Inside a robot mop's box, a soft water tube crosses two partitions: one between tank and dust chamber, one between dust chamber and pump. Each crossing needs a seal.

- Tube: silicone, 3 mm outside.
- Partition: about 1.4 mm thick at the crossing, with a U-shaped notch 6 mm wide, open at the top. The notch's round bottom is centred on the tube's axis, 3.5 mm below the partition's upper edge.
- A flat lid is later welded down on to that edge, and closes the notch.
- The seal is threaded on the tube first, then both are laid in from above.
- It must hold back splashing water on one side and 4,000 Pa of vacuum on the other, for the life of the box, as nobody can reach it again.
- 120,000 a year.

As the box is welded shut, the seal must stay tight by its own squeeze. It is compression moulded in silicone, which keeps its spring when wet.

Its core has the notch's U shape, 0.3 mm larger all round, and the bore is 2.7 mm for the 3 mm tube, so both joints are tight as soon as it is pushed in. The top is flat and stands 0.4 mm above the partition's edge. The lid presses it down as it is welded, and that closes the fourth side.

A groove 1.5 mm wide takes the partition. The flanges on either side are 1.15 mm thick and reach 1.5 mm beyond the notch's nominal edge, so the seal cannot slide out of the notch when the tube tugs at it. The mould parts in the groove, and the soft flanges strip out of it.

The part in FreeCAD (millimetres):

```python
"""Tube seal."""

import FreeCAD as App
import Part
from FreeCAD import Vector

BOX_RIM = 45


def plate(face, z0, z1):
    return face.translated(Vector(0, 0, z0)).extrude(Vector(0, 0, z1 - z0))


TUBE_D = 3
TUBE_NOTCH = 6
TUBE_Z = BOX_RIM - 3.5


def tube_notch(grow, top):
    """A U round the tube's axis."""
    r = TUBE_NOTCH / 2 + grow
    left, right = Vector(-r, 0, 0), Vector(r, 0, 0)
    arc = Part.Arc(left, Vector(0, -r, 0), right).toShape()
    sides = Part.makePolygon([right, Vector(r + 0.1, top, 0), Vector(-r - 0.1, top, 0), left])
    return Part.Face(Part.Wire([arc] + sides.Edges))


def make_tube_seal():
    """Fills a partition's notch, 0.3 tight all round and on the tube; the welded lid presses it down by 0.4.

    The origin lies on the tube's axis, midway through the partition; z runs along the tube, and y points up to the lid.
    """
    top = BOX_RIM - TUBE_Z + 0.4
    seal = plate(tube_notch(0.3, top), -0.75, 0.75)
    for z0, z1 in ((0.75, 1.9), (-1.9, -0.75)):
        seal = seal.fuse(plate(tube_notch(1.5, top), z0, z1))
    bore = Part.makeCylinder((TUBE_D - 0.3) / 2, 4, Vector(0, 0, -2))
    return seal.cut(bore).removeSplitter()


result = make_tube_seal()
Part.show(result)
```
